- Gives lift high up in a flooded underwater hull: at least 13 kg each in sea water.
- Works at 600 m, with 6 MPa on all sides, and must not lose volume there.
- Datum: the hull's centre plane and mid-height, distances outboard and up. The space is bounded by:
  - below, a tube of 306 mm diameter, its axis 320 mm out and 115 mm down; in the foremost of the three bays on each side, tube and cap reach only 70 mm in from the aft frame, and an actuator's top lies at 35 mm
  - beside the tube in the other two bays, another float's top at 38 mm, from 384 mm outward
  - inboard, another float's face at 300 mm
  - outboard, a beam's face at 531.65 mm
  - above, a hold-down beam's underside at 287.65 mm
  - at the shoulder, the skin's inside, of 113.65 mm radius about a point 430 mm out and 180 mm up
  - fore and aft, welded frames 430 mm apart
- It goes in from above before the hold-down beam is fitted.
- 18 a year.

The space is fixed, so lift depends on filling it and on a light material that stands 6 MPa. Ordinary closed-cell foam would crush. Cast syntactic foam of 385 kg/m³, rated for 1,000 m, keeps its volume.

The block is 429.35 mm long, with a section of about 231 x 249 mm. Its volume is 23.9 L, so it lifts 23.9 x (1.025 - 0.385) = 15 kg.

Syntactic foam comes in slabs and saws cleanly, so every face is flat. Two straight cuts follow the skin's round shoulder and stay about 4 mm inside it at the corners. The underside is flat and rests along the top of the tube. In the foremost bay only its aft 70 mm has tube and cap beneath, and the frames keep it from tipping: with 0.3 mm at each end, its fore end sinks by about 360 x 0.6 / 249 = 0.9 mm, and the actuator lies 3 mm below.

Gaps of 0.3 mm face the frames, the beams and the next float. Welded frames vary by more than that, so the ends are sanded to fit. The block needs no holes: the hold-down beam keeps it in place.

The model, in build123d:

```python
"""Side float. Y runs outboard and Z up from the hull's datum; X runs forward from the block's middle, though FRAME_X is measured along the hull."""

from build123d import *

LIGHT = 6.35
HEAVY = 19.05
HALF_W = 550
HALF_H = 300
SKIN = LIGHT
IN_Y, IN_Z = HALF_W - SKIN, HALF_H - SKIN
FRAME_X = (-488, -39, 410, 1071, 1520)  # aft faces
BEAM_T = 12
DECK_BEAM_T = 6
TUBE_D = 306
TUBE_Z = -115
FLOAT_LOW = TUBE_Z + TUBE_D / 2 + 0.3
FLOAT_HIGH = IN_Z - DECK_BEAM_T - 0.3
FLOAT_Y = 300
BAYS = [(aft + HEAVY + 0.3, fore - 0.3) for aft, fore in zip(FRAME_X, FRAME_X[1:])]  # the floats are sanded to fit the welded frame
SIDE_FLOAT = [(FLOAT_Y + 0.3, FLOAT_LOW), (IN_Y - BEAM_T - 0.3, FLOAT_LOW), (IN_Y - BEAM_T - 0.3, 222), (500, 265), (445, FLOAT_HIGH), (FLOAT_Y + 0.3, FLOAT_HIGH)]
section = SIDE_FLOAT
bay = 0

with BuildPart() as block:
    with BuildSketch(Plane.YZ):
        Polygon(*section, align=None)
    extrude(amount=(BAYS[bay][1] - BAYS[bay][0]) / 2, both=True)

result = block.part
```
